Four welded steel tubes meet at a joint low in the side truss of a moving simulator frame, and the joint needs reinforcing on its outer side, where all the tube faces are flush; make four a year. From the node, an 80 mm wide post runs from 65 mm below upward, a 100 mm deep chord runs level to the rear, a 60 x 60 x 4 mm arm rises forward at 18°, and a 100 mm deep diagonal meets the post's rear side about 130 mm up. The arm carries a display, taken as 600 N at 1.4 m ahead with the motion included. At 1.07 m ahead a strut from the roof frame also stands on it, and a bolted gusset ties both to an upper chord 470 mm above the node. The strut's push is taken as 5 kN with the motion included; its line passes 1.12 m from the node.

Were the arm held only at the post, the display would bend its root to 600 × 1,360 / 15,690 = 52 MPa. The strut adds thrust along the arm: about 5 × 1.12 / 0.47 = 12 kN, or 12,000 / 896 = 13 MPa. The tie to the upper chord takes much of the display's bending off the root, so the sum of 65 MPa is a cautious figure. That is modest for plain tube, but it varies all day at a weld, so I want the joint's load spread over more length.

Because the faces are flush, a flat plate can lie across all the tubes. It reaches 150 mm along chord and arm and 135 mm up the post, and its sloping rear edge laps the diagonal's lower corner. At its ends it is narrower than each tube: 70 mm on the 100 mm chord, 32 mm on the arm and 50 mm on the post. That leaves tube wall beside it for the fillet welds. Along the chord the tube's flat face ends 42 mm below the node, where its 8 mm corner begins, so an edge at 45 mm would miss it by 3 mm. The plate's edge lies 35 mm below the node, which leaves 7 mm of flat wall for the weld. A front edge that sloped straight from there to the arm's end would run for some 44 mm on the arm's own 8 mm corner. Instead it runs straight up the post, 25 mm ahead of the node, and then follows the arm 15 mm below its centreline, which leaves 7 mm on both tubes.

It is 5 mm S355, close to the arm's 4 mm wall; much thicker would make a hard spot. Corners are rounded to 8 mm. The same laser-cut blank, turned over, fits the other truss.

CAD program (CadQuery, mm):

```python
"""Heel gusset."""

import cadquery as cq

EDGE_BREAK = 0.25  # large plates are deburred by hand round their rims
NODE_T = 5

# Below, and in front of the post, the edges leave 7 of each tube's flat wall for the weld
blank = (
    cq.Workplane("XY")
    .polyline([(-150, -35), (25, -35), (25, -7.5), (150, 33), (150, 65), (25, 135), (-25, 135), (-150, 35)])
    .close()
    .extrude(NODE_T)
    .edges("|Z")
    .fillet(8)
)

piece = blank.faces("<Z or >Z").edges().chamfer(EDGE_BREAK)

result = piece
```
